On a sewer float, a long arm feels the bed, and its angle is read from a shaft. This lever joins the two without lost motion. Use the shaft's axis as datum, with one direction along the arm and one toward its tube. The shaft is 11.97 mm thick with a 4 mm key, and steps up to 13 mm at a shoulder 14 mm from the float's middle plane. The arm's socket lies 88 mm toward the tube and offers a flat, 2 mm off the float's middle plane, with M6 threads 2 mm behind and 20 mm ahead of the axis. A fixed bearing housing, 40 mm across, limits the room at 16 mm from the middle plane. At the end of its fall the lever must meet a rubber buffer of 26 mm diameter, whose centre is then 28 mm ahead and 38 mm away from the tube. Allow 20 N m there. It is splashed with sewage, and one is made a year.

Any play between arm and shaft would appear as a false depth, so the hub is a clamp. A reamed 12 mm bore is slit 3 mm wide, and an M5 screw 17 mm from the axis closes it. The broached keyway fixes the angle.

I mill the lever from 12 mm aluminium plate. It lies on the socket's flat, so it occupies 2 to 14 mm from the middle plane, 2 mm short of the housing. Two countersunk M6 screws hold the socket and leave the outer face flush.

One jaw of the clamp runs on as a tail to 46 mm, with its front face 15 mm ahead of the axis, where the buffer touches it. The stop force is 20 N m / 38 mm = 526 N. At the clamp screw's hole, 21 mm from the contact, this gives about 50 MPa. The weakest place is beside the keyway, where 7.2 mm of wall is left. If that wall took the whole 20 N m, with no help from the shaft, it would see 20 000 / (12 x 7.2² / 6) = 193 MPa. The plate must therefore be 6061-T6, which yields at about 240 MPa. The buffer pushes the tail toward the slit, so hitting the stop can't spread the clamp.

The model, in CadQuery:

```python
"""Lower lever.

From the shaft's axis, x runs along the arm and y toward its tube. z = 0 is the face on the socket's flat, 2 mm from the float's middle plane.
"""

import cadquery as cq

HUB_BORE = 12
KEY_W = 4
KEYWAY_TO = 7.8
OFFSET = 88  # of the tube from the pivot
ROOT = -12  # where the socket begins
LEVER_T = 12
LEVER_HUB = 15
LEVER_EAR = 28
LEVER_TAIL = 46
LEVER_PAD = 10
LEVER_SLIT = 3
PINCH_AT = 17
TANG_SCREWS = (10, 32)
CLEAR = {5: 5.5, 6: 6.6}
SINK_M6 = 13.44  # ISO 10642 M6


def outline(corners):
    """A sketch through (x, y, corner radius)."""
    flat = cq.Sketch().polygon([c[:2] for c in [*corners, corners[0]]])
    for x, y, r in corners:
        flat = flat.reset().vertices(cq.NearestToPointSelector((x, y, 0))).fillet(r)
    return flat.reset()


def lever_outline():
    """The lower lever's ear runs on as a tail, which meets the buffer at the end of its fall."""
    fore, aft, h = ROOT + TANG_SCREWS[0] - LEVER_PAD, ROOT + TANG_SCREWS[1] + LEVER_PAD, OFFSET
    tail = [
        (LEVER_SLIT / 2 + 3, -LEVER_EAR, 5.5),
        (LEVER_SLIT / 2 + 3, -LEVER_TAIL, 3),
        (LEVER_HUB, -LEVER_TAIL, 3),
    ]
    return outline([
        (-LEVER_HUB, -LEVER_EAR, 3),
        *tail,
        (LEVER_HUB, LEVER_HUB, 20),
        (aft, h - LEVER_PAD, 9),
        (aft, h + LEVER_PAD, 9),
        (fore, h + LEVER_PAD, 9),
        (-LEVER_HUB, LEVER_HUB, 20),
    ])


bore = cq.Workplane("XY").circle(HUB_BORE / 2).extrude(LEVER_T)
keyway = cq.Workplane("XY").box(KEYWAY_TO, KEY_W, LEVER_T, centered=(False, True, False))
slit = (
    cq.Workplane("XY")
    .box(LEVER_SLIT, LEVER_TAIL, LEVER_T, centered=(True, False, False))
    .translate((0, -LEVER_TAIL, 0))
)

plate = (
    cq.Workplane("XY")
    .placeSketch(lever_outline())
    .extrude(LEVER_T)
    .cut(bore)
    .cut(keyway)
    .cut(slit)
)

# countersunk tang screws
plate = (
    plate.copyWorkplane(cq.Workplane("XY", origin=(0, 0, LEVER_T)))
    .pushPoints([(ROOT + s, OFFSET) for s in TANG_SCREWS])
    .cskHole(CLEAR[6], SINK_M6, 90)
)

# M5 pinch screw: clear as far as the slit, tapped beyond it
plate = (
    plate.copyWorkplane(cq.Workplane("ZY", origin=(-LEVER_HUB, 0, 0)))
    .pushPoints([(LEVER_T / 2, -PINCH_AT)])
    .cboreHole(5, CLEAR[5], LEVER_HUB)
)

result = plate
```
